- The trailing arm that carries and lifts the squeegee behind a floor-cleaning robot.
- Datum: the cross pivot at its front end. The pivot is a 16 mm pin in two flanged bushes, 18 mm outside, with 1 mm flanges. The brackets' inner faces are 33 mm apart.
- 420 behind: an upright post of 20 mm, on which the squeegee swings. Stop pins of 12 mm circle the post at 38 mm radius and must meet the arm's flanks, 15 mm from its middle, at 35 degrees.
- 255 behind: the actuator's lug, 8 mm thick, stands on top.
- 296 behind, 7.5 each side: pegs of 5.9 mm for the centring springs, on top.
- Load: if the blades jam while lifting, 440 N down, 240 mm behind the post.
- Dirty water and detergent. 150 a year.

The stops and the brackets both ask for a 30 mm width, and the load is bending with some twist. Square tube of 30 x 30 x 3 gives that width from stock, with flat faces for lug, pegs and stops. A flat bar would be weak in twist.

The tube is sawn to 464 mm, which leaves 22 mm beyond the centre of each end hole. The 18 mm seats for the bushes go through both sides, so they are reamed in line. A 20 mm hole passes top and bottom for the post, which is thus held at two heights before welding. The two 6 mm peg holes go through the top wall only.

The post's hole is the weakest section. There the moment is 440 N x 240 mm = 106 N m, and the section modulus is about 1,020 mm³: 104 MPa, against a yield of 235. Mild steel is enough, and it welds well. The end edges are broken by 0.3 mm for hands and coating.

CAD program (CadQuery, mm):

```python
"""Squeegee arm. x runs to the rear from the middle of its length, and z up, so the cross pivot lies at x = -210.
HITCH, SWING_Y and PEGS are places on the robot, whose y runs to the rear from its drive axle."""

import cadquery as cq

SIDES = (-1, 1)

EDGE_BREAK = 0.3  # at the tube's sawn ends
HITCH = (-40, 50)
SWING_Y = 380
HITCH_SEAT = 18
PEGS = ((7.5, 256), (14, 342))  # for the centring springs: x, y on this arm, then on the plate that swings on the post


def box_tube(width, height, wall, length):
    outer = cq.Workplane("XY").box(length, width, height).edges("|X").fillet(wall + 1)
    inner = cq.Workplane("XY").box(length, width - 2 * wall, height - 2 * wall).edges("|X").fillet(1)
    return outer.cut(inner)


ARM_FROM, ARM_TO = HITCH[0] - 22, SWING_Y + 22

middle = (ARM_FROM + ARM_TO) / 2
result = (
    box_tube(30, 30, 3, ARM_TO - ARM_FROM)
    .faces("<X or >X")
    .edges()
    .chamfer(EDGE_BREAK)
    .copyWorkplane(cq.Workplane("XZ", origin=(0, -15, 0)))
    .pushPoints([(HITCH[0] - middle, 0)])
    .hole(HITCH_SEAT)
    .copyWorkplane(cq.Workplane("XY", origin=(0, 0, 15)))
    .pushPoints([(SWING_Y - middle, 0)])
    .hole(20)
    .copyWorkplane(cq.Workplane("XY", origin=(0, 0, 15)))
    .pushPoints([(PEGS[0][1] - middle, s * PEGS[0][0]) for s in SIDES])
    .hole(6, 4)
)
```
